- Turning ring that holds 35 small carriers, noses inward, each with a live scorpion.
- Datum: carousel axis, and the floor on which carriers stand.
- Carrier: nose 16 mm wide at radius 117, widening to 23.2 mm at radius 158, end at 179; 26 g loaded. It slides in from outside at floor level and must stop at 117.
- Steel discs, 6 mm, sit in its underside 7 and 26 mm behind the nose; 6 x 3 mm magnets are to hold it down and inward.
- Five pillars, 10 mm, at radius 133, evenly spaced; tops 7 mm below the floor, M4 threads.
- Fixed parts: inside up to radius 114; outside from 183 at floor level; a rim 8 mm below the floor.
- Wet tails carry pulses of up to 60 V.
- 20 a year.

Wet animals under voltage ask for an insulator, and 35 equal nests ask for a flat, stiff one. Phenolic laminate is both, and at about 0.65 kg it has half the mass of aluminium to start and stop. It is faced and routed in one set-up; one nest is programmed and turned to each place.

The ring runs from radius 115 to 181 and is 10 mm thick. Nests are 3 mm deep and tapered like the carriers, with about 0.3 mm of play on each side and ribs of 4.4 mm between. A 1.9 mm wall at the inner end is the stop.

The magnets sit 4.5 mm deep, under 1.5 mm of epoxy, with 2.5 mm of laminate below. Their circles, 122.5 and 141.5 mm, lie 1.5 mm nearer the axis than the discs, so they also pull inward. The five countersunk screws sit in every seventh nest, between its magnets.

The part in CadQuery (millimetres):

```python
"""Nest ring, about the carousel's axis; z = 0 is its underside, 7 mm below the floor on which the carriers stand."""

import math
import cadquery as cq

CLEAR = {2: 2.4, 2.5: 2.9, 3: 3.4, 4: 4.5, 5: 5.5}  # clearance holes
SUNK = 2.24  # ISO 10642 head, in thread diameters
MAGNET_H = 3
MAGNET_SEAT = 6.1
NESTS = 35
STEP = 360 / NESTS
ARMS = 5
PILLAR_R = 133
NEST_RING = (115, 181)
NEST_T = 10
NEST_DEEP = 3
NEST_RIB = 4.4
NEST_R = 117
MAGNET_LEAD, MAGNET_POTTED = 1.5, 1.5  # the magnets hold a carrier down with 1.8 N; epoxy covers them
KEEPER_X = (7, 26)


def circle(radius, count, start=0):
    return [(radius * math.cos(a), radius * math.sin(a)) for a in (math.radians(start + 360 * k / count) for k in range(count))]


def nest_plan():
    """One tapered nest along +x, open outward."""
    half = lambda r: r * math.tan(math.radians(STEP / 2)) - NEST_RIB / 2
    stop, mouth = NEST_R - 0.1, NEST_RING[1] + 8
    points = [(stop, -half(stop)), (mouth, -half(mouth)), (mouth, half(mouth)), (stop, half(stop))]
    return cq.Sketch().polygon([*points, points[0]]).vertices("<X").fillet(3.2)


floor = NEST_T - NEST_DEEP
nest = cq.Workplane("XY").placeSketch(nest_plan()).extrude(NEST_DEEP).val()

ring = (
    cq.Workplane("XY")
    .circle(NEST_RING[1])
    .circle(NEST_RING[0])
    .extrude(NEST_T)
    .copyWorkplane(cq.Workplane("XY", origin=(0, 0, floor)))
    .polarArray(0, 180, 360, NESTS)
    .eachpoint(lambda loc: nest.moved(loc), True, "cut")
    .pushPoints([p for k in KEEPER_X for p in circle(NEST_R + k - MAGNET_LEAD, NESTS, 180)])
    .hole(MAGNET_SEAT, MAGNET_H + MAGNET_POTTED)
    .pushPoints(circle(PILLAR_R, ARMS, 180))
    .cskHole(CLEAR[4], SUNK * 4, 90)
)

result = ring
```
